Two bearings sit one behind the other on a 20 mm shaft, and something must pass thrust between them while keeping their moving and still parts apart.

Measure from the rear face of the ball bearing's inner ring. That ring is 28.8 mm outside, and its 20 mm bore has 1 mm corners. The outer ring stands still, is 38.2 mm inside, and projects 0.1 mm behind the datum. Next comes the thrust bearing's shaft washer: 20 mm bore, 39.8 mm outside, turning with the inner ring. It must stay at least 1 mm from the outer ring. The shaft measures up to 20.02 mm here.

You may use up to 2 mm of length. The part carries 4,000 N of working thrust plus up to 600 N of preload, in grease, at up to 5,000 rpm. It must not tilt the washer. The fitter slides it on by hand, and we need 5,000 a year, all to one size.

The washer overlaps the stationary outer ring, so the gap between them sets the thickness. At 1.5 mm, less the ring's 0.1 mm projection, 1.4 mm remains.

The outside diameter is 32 mm. That covers the whole face of the 28.8 mm inner ring and stays 3.1 mm a side inside the outer ring's bore, so the spacer turns without touching it. The 20.1 mm bore slides over the shaft by hand.

Thrust and preload together are at most 4,600 N. On the inner ring's flat face, from 22 to 28.8 mm, that is 17 N/mm². Strength is therefore easy, and what matters is that the faces stay flat and parallel, because any wedge would tilt the washer.

I part the spacer from 100Cr6 tube, harden it and grind both faces to one thickness. It stays a plain ring, with no features to distort it in hardening.

CAD program (build123d, mm):

```python
"""Spacer."""

from build123d import *

SPACER_BORE, SPACER_OD, SPACER_W = 20.1, 32, 1.5
UP = (Align.CENTER, Align.CENTER, Align.MIN)

with BuildPart() as spacer:
    Cylinder(SPACER_OD / 2, SPACER_W, align=UP)
    Hole(SPACER_BORE / 2)

result = spacer.part
```
